When our indoor robot reverses or turns, its right rear corner meets skirting boards and furniture. We need something there that spares both.

Take the point where the outer faces of the rear and right walls would meet, level with the floor's underside, as datum. The walls are flat sheet metal and both stop 10 mm short of that point, so the corner is open. The rear wall is 33 mm high and the side wall 25 mm. From 68 mm forward, a lip juts 14 mm out from the top of the side wall. From 65 mm inward along the rear wall, a strap's loose end hangs down.

The laden robot has a mass of 7.7 kg and manoeuvres at about 0.3 m/s. Indoor use, 30 a year.

A bump at 0.3 m/s carries 0.5 x 7.7 x 0.3² = 0.35 J. If foam gives way by 6 mm, the mean force is about 58 N, so I use a strip 10 mm thick. It won't absorb a crash at full speed.

The strip is laser-cut from foam sheet and heat-bent over a form, which needs no mould. Its inner radius is 10 mm, so the curve begins exactly where each wall stops and bridges the open corner.

It reaches 60 mm along the rear, short of the hanging strap, and 66 mm along the side, 2 mm short of the lip. At 35 mm high it covers the top edges of both walls. The free ends have 4 mm corners. Its plain inner faces lie flat on the walls for adhesive.

The part in FreeCAD (millimetres):

```python
"""Right guard."""

import math

import FreeCAD as App
import Part
from FreeCAD import Vector

GUARD_T, GUARD_H, GUARD_CORNER = 10, 35, 4
RIGHT_GUARD_REACH = (60, 66)


def bent_section(middle_line, thickness, inner_radius):
    """The section of a bent sheet or strap."""
    # one square bend, at the middle point of the line
    start, corner, end = middle_line
    a = (start - corner).normalize()
    b = (end - corner).normalize()
    half = thickness / 2
    outer_radius = inner_radius + thickness
    centre = corner + (a + b) * (inner_radius + half)

    def bend(radius):
        return [centre - b * radius, centre - (a + b) * (radius / math.sqrt(2)), centre - a * radius]

    outer = bend(outer_radius)
    inner = bend(inner_radius)
    edges = [
        Part.LineSegment(start - b * half, outer[0]).toShape(),
        Part.Arc(*outer).toShape(),
        Part.LineSegment(outer[2], end - a * half).toShape(),
        Part.LineSegment(end - a * half, end + a * half).toShape(),
        Part.LineSegment(end + a * half, inner[2]).toShape(),
        Part.Arc(*inner[::-1]).toShape(),
        Part.LineSegment(inner[0], start + b * half).toShape(),
        Part.LineSegment(start + b * half, start - b * half).toShape(),
    ]
    return Part.Face(Part.Wire(edges))


side = 1
reach = RIGHT_GUARD_REACH
hump = GUARD_H

along_rear, along_side = reach
mid = GUARD_T / 2
line = [Vector(-side * along_rear, -mid, 0), Vector(side * mid, -mid, 0), Vector(side * mid, along_side, 0)]
strip = bent_section(line, GUARD_T, GUARD_T).extrude(Vector(0, 0, hump))

# top and bottom corners at both free ends
corners = [
    e for e in strip.Edges
    if abs(e.Length - GUARD_T) < 1e-4
    and (abs(e.CenterOfMass.x + side * along_rear) < 1e-4 or abs(e.CenterOfMass.y - along_side) < 1e-4)
]
strip = strip.makeFillet(GUARD_CORNER, corners)

result = strip
Part.show(result)
```
